- Squeezes a slit socket onto a motor shaft, so that friction alone carries the torque.
- Socket: outside 30.97 mm, 18 mm long from its mouth at z = 0, with two slits 180° apart and a closed 2.4 mm hole at z = 6, 90° from the slits.
- Smallest motor shaft: 19 mm, inside a slit sleeve.
- Torque to hold: 36 N m in an emergency stop. Speed up to 6,000 rpm.
- Fitters tighten it from the side with a hex key, through a 12 mm hole at z = 9 whose axis passes 20.5 mm from the shaft's axis.
- Before the motor is fitted the collar hangs loose and must neither slide off nor turn on the socket.
- It must pass a 58 mm bore at assembly.
- Dry space, some dust; 5,000 a year.

One tangential M8 screw does the clamping, since the key can reach only one place. Its axis lies 20.5 mm off centre and 9 mm up, in line with the key hole. At 38 N m it pulls about 24 kN. The ring bends at the side opposite its 2 mm slit, with levers of 42.5 mm to the screw and 22 mm to the axis, so it presses with 46 kN. At a friction of 0.12 that holds over 100 N m on a 19 mm shaft.

Such a screw load needs tempered 42CrMo4. The ring is turned 57 mm across, the most that passes the bore comfortably, then drilled, tapped, slit and blackened.

A 2 mm radial hole takes a spring pin that reaches into the socket. It lies off mid-height, so the collar fits only one way up. Two 7.5 mm holes opposite the screw balance the metal lost at the slit and the screw seat.

CAD program (build123d, mm):

```python
"""Clamp collar."""

import math
from functools import cache
from build123d import *

CLEARANCE = {4: 4.5, 5: 5.5, 8: 8.4}
LEAD_IN = 0.5
PLUG_X = -20.5
SOCKET_D = 31
CLAMP_D, CLAMP_H, CLAMP_SLIT = 57, 18, 2
CLAMP_THREAD = 8
CLAMP_SEAT_Y = 10
CLAMP_SEAT_D = 14
BALANCE_D, BALANCE_R, BALANCE_ANGLES = 7.5, 22, (-36, 44)  # holes that offset the slits and the screw's seat
CLAMP_PIN = (2, 14)
CLAMP_PIN_Z = 6
UP = (Align.CENTER, Align.CENTER, Align.MIN)
DOWN = (Align.CENTER, Align.CENTER, Align.MAX)
CLAMP_OUTSIDE = [(CLAMP_D, 0, "C", LEAD_IN), (CLAMP_D, CLAMP_H, "C", LEAD_IN)]
CLAMP_INSIDE = [(SOCKET_D, 0, "C", LEAD_IN), (SOCKET_D, CLAMP_H, "C", LEAD_IN)]


def half_section(corners):
    """The closed outline of a turned body, right of its axis."""
    with BuildSketch(Plane.XZ) as section:
        points = [(c[0] / 2, c[1]) for c in corners]
        clockwise = sum(a[0] * b[1] - b[0] * a[1] for a, b in zip(points, points[1:] + points[:1])) < 0
        Polygon(*(points[::-1] if clockwise else points), align=None)
        for d, z, kind, size in (c for c in corners if len(c) == 4):
            corner = section.vertices().sort_by_distance((d / 2, z, 0))[0]
            chamfer(corner, size) if kind == "C" else fillet(corner, size)
    return section.sketch


def polar(radius, angle):
    return radius * math.cos(math.radians(angle)), radius * math.sin(math.radians(angle))


@cache
def make_clamp_collar():
    with BuildPart() as collar:
        revolve(half_section(CLAMP_OUTSIDE + CLAMP_INSIDE[::-1]), Axis.Z)
        Box(CLAMP_D, CLAMP_SLIT, CLAMP_H, align=(Align.MAX, Align.CENTER, Align.MIN), mode=Mode.SUBTRACT)
        with Locations(Plane.XZ * Pos(PLUG_X, CLAMP_H / 2)):
            Hole(CLAMP_THREAD / 2)
            Cylinder(CLEARANCE[CLAMP_THREAD] / 2, CLAMP_D, align=UP, mode=Mode.SUBTRACT)
            with Locations((0, 0, CLAMP_SEAT_Y)):
                Cylinder(CLAMP_SEAT_D / 2, CLAMP_D, align=UP, mode=Mode.SUBTRACT)
        with Locations(Plane.XZ * Pos(0, CLAMP_PIN_Z)):
            Cylinder(CLAMP_PIN[0] / 2, CLAMP_D, align=DOWN, mode=Mode.SUBTRACT)
        with Locations(*(polar(BALANCE_R, angle) for angle in BALANCE_ANGLES)):
            Hole(BALANCE_D / 2)
    return collar.part


result = make_clamp_collar()
```
